We need the right-handed propeller of a ducted thruster; it turns clockwise seen from the jet's side. Datum: the end face of the motor's rotor, with the jet leaving aft.

- Rotor: 35 mm across for 22.5 mm ahead of the face. In the face are M3 threads 10 mm to either side of the centre, six 4 mm flushing holes at radius 12 (45°, 90° and 135° from the screws' line, on both halves), and a shaft head 7 mm across and 2 mm high.
- A fixed hub, 40 mm across, ends 25 mm ahead of the face; a fixed tail cone begins 4 mm behind it, hollow and open toward the propeller, 35.6 mm across inside.
- The throat is about 78.4 mm across at the blades.
- 49 N of thrust from 0.5 N m at 3,600 rpm.
- Sand in the water; 120 a year.

Thrust sets the pitch. Between a 40 mm hub and a 76 mm tip circle, 49 N needs a jet of about 3.9 m/s. At 60 turns a second an 80 mm pitch advances 4.8 m/s, which leaves room for slip. The tips keep 1.2 mm from the throat, so sand passes.

The hub is a cup over the rotor, flush with the fixed parts ahead and behind and about 1 mm clear of each. Its 3 mm end wall takes the two screws and repeats the six flushing holes. The screws' button heads, 1.65 mm high, reach 0.65 mm into the tail cone's hollow. The three blades are swept, with flat faces toward the jet, and thin from 3 mm at the root to 1.5 at the tip.

It is moulded in polycarbonate. The hub is widest along the blades' roots, where the mould parts, and drafted from there to both ends. The sprue stands in the middle, where a 7.5 mm hole is drilled afterwards for the shaft's head.

The model, in build123d:

```python
"""Right hand propeller. Its z runs aft with the jet, and the rotor's end face lies at z = 34."""

import math
from functools import cache
from typing import NamedTuple
from build123d import *

SIDES = (1, -1)  # left, right
CLEAR = {2: 2.4, 3: 3.4, 4: 4.5, 5: 5.5, 6: 6.6}
DRILL_POINT = 0.3  # height of a 118 degree point over the drill's diameter
DRAFT = 1
HUB_D = 40
MAGNET_RING_D = 35
ROTOR_TO = 34
FLUSH_D, FLUSH_R, FLUSH_ANGLES = 4, 12, (45, 90, 135, 225, 270, 315)  # through rotor and propeller: the jet draws water along the stator, and air and sand go out
PROP_D, PROP_FROM, PROP_TO, PROP_SCREW_R, PROP_BORE, PROP_PLAY, PROP_END_D = 76, 10, 37, 10, 7.5, 0.3, 39.2
BLADES, BLADE_PITCH, BLADE_Z, BLADE_CLOCK, BLADE_EDGE = 3, 80, 28, 68, 0.8
BLADE_ROWS = [(19.2, -60, 3.5, 3), (24, -45, 0.5, 2.5), (29, -33, -1, 2.1), (34, -24.5, -1.5, 1.8), (39, -18.5, -1.5, 1.5)]  # radius, angles of the leading and the trailing edge, thickness


class Bore(NamedTuple):
    """A drilled hole. tap: its thread, to tap_depth (through, if 0). sink: diameter of a 90 degree countersink."""
    at: tuple
    along: tuple
    d: float
    depth: float
    tap: float = 0
    tap_depth: float = 0
    sink: float = 0
    reamed: bool = False


def bored(holes):
    """The room that these holes take."""
    rooms = []
    for h in holes:
        wide = h.tap or h.d
        mouth = [(h.sink, -1), (h.sink, 0), (wide, (h.sink - wide) / 2)] if h.sink else [(wide, -1)]
        end = [(wide, h.tap_depth), (h.d, h.tap_depth), (h.d, h.depth)] if h.tap_depth else [(wide, h.depth)]
        room = Solid.revolve(half_section([(0, -1), *mouth, *end, (0, h.depth + DRILL_POINT * h.d)]), 360, Axis.Z)
        rooms.append(room.moved(Plane(h.at, z_dir=h.along).location))
    return rooms


def outline(points):
    """A face through corners (x, y) or (x, y, radius)."""
    corners = []
    for before, (x, y, *radius), after in zip([points[-1], *points], points, [*points[1:], points[0]]):
        at = Vector(x, y)
        back, on = (Vector(*before[:2]) - at).normalized(), (Vector(*after[:2]) - at).normalized()
        half = math.radians(back.get_angle(on)) / 2
        r = radius[0] if radius else 0
        corners.append((at + back * (r / math.tan(half)), at + (back + on).normalized() * (r / math.sin(half) - r), at + on * (r / math.tan(half))) if r else (at, None, at))
    edges = []
    for (start, crest, end), following in zip(corners, [*corners[1:], corners[0]]):
        if crest is not None:
            edges.append(Edge.make_three_point_arc(start, crest, end))
        if (following[0] - end).length > 1e-6:
            edges.append(Edge.make_line(end, following[0]))
    face = Face(Wire(edges))
    return face if face.normal_at().Z > 0 else -face


def half_section(points):
    """Half the section of a round piece, through (diameter, z)."""
    return Plane.XZ * outline([(d / 2, *rest) for d, *rest in points])


def polar(r, angle):
    return r * math.cos(math.radians(angle)), r * math.sin(math.radians(angle))


def turned(outside, inside=()):
    """The half section between an outer and an inner profile, both listed with z rising."""
    return half_section([*outside, *reversed(inside or [(0, outside[0][1]), (0, outside[-1][1])])])


def slope(length, angle=DRAFT):
    """What a drafted face gains over this length."""
    return length * math.tan(math.radians(angle))


def around(solid, count, start=0):
    return [solid.rotate(Axis.Z, start + 360 * k / count) for k in range(count)]


def on_helix(r, angle):
    """A point of a right-handed blade's face."""
    return Vector(*polar(r, angle), BLADE_Z + BLADE_PITCH * angle / 360)


def blade_section(r, leading, trailing, thick):
    """A flat face toward the jet, a round back toward the inlet, and rounded edges."""
    start, end, edge = on_helix(r, leading), on_helix(r, trailing), BLADE_EDGE / 2
    along = (end - start).normalized()
    back = (along * along.Z - Vector(0, 0, 1)).normalized()
    corners = [start + back * edge, end + back * edge, end - back * edge, start - back * edge]
    crests = [(start + end) / 2 + back * (thick - edge), end + along * edge, None, start - along * edge]
    return Wire([Edge.make_three_point_arc(a, crest, b) if crest else Edge.make_line(a, b) for a, crest, b in zip(corners, crests, [*corners[1:], corners[0]])])


def propeller_hub():
    """It is widest where its mould parts, along each blade's root and back to the next, and drafted from there to both ends."""
    _, leading, trailing, _ = BLADE_ROWS[0]
    corners = [(angle + 360 * k / BLADES, on_helix(0, angle).Z) for k in range(BLADES + 1) for angle in (leading, trailing)][:-1]
    ring = lambda d, level=None: Wire([Edge.make_spline([Vector(*polar(d / 2, BLADE_CLOCK + a + (b - a) * k / 8), level or z + (w - z) * k / 8) for k in range(9)], parameters=list(range(9)))
                                       for (a, z), (b, w) in zip(corners, corners[1:])])
    return Solid.make_loft([ring(PROP_END_D, PROP_FROM), ring(HUB_D), ring(PROP_END_D, PROP_TO)], ruled=True)


PROP_SEAT_D = MAGNET_RING_D + PROP_PLAY
PROP_HOLE = Bore((0, 0, PROP_TO), (0, 0, -1), PROP_BORE, PROP_TO - ROTOR_TO + 1)


@cache
def make_right_hand_propeller(drilled=True):
    """Three tapered blades with swept leading edges, on a cup that covers the rotor."""
    with BuildPart() as propeller:
        add(around(Solid.make_loft([blade_section(*row) for row in BLADE_ROWS]), BLADES, BLADE_CLOCK))
        revolve(turned([(PROP_D, PROP_FROM), (PROP_D, PROP_TO)]), Axis.Z, mode=Mode.INTERSECT)
        add(propeller_hub())
        revolve(turned([(PROP_SEAT_D + 2 * slope(ROTOR_TO - PROP_FROM, 0.8), PROP_FROM), (PROP_SEAT_D, ROTOR_TO)]), Axis.Z, mode=Mode.SUBTRACT)
        with Locations(*[(side * PROP_SCREW_R, 0, PROP_TO) for side in SIDES]):
            Cylinder(CLEAR[3] / 2, 8, mode=Mode.SUBTRACT)
        with Locations(*[(*polar(FLUSH_R, angle), PROP_TO) for angle in FLUSH_ANGLES]):
            Cylinder(FLUSH_D / 2, 8, mode=Mode.SUBTRACT)
        if drilled:
            add(bored([PROP_HOLE]), mode=Mode.SUBTRACT)
    return propeller.part


result = make_right_hand_propeller()
```
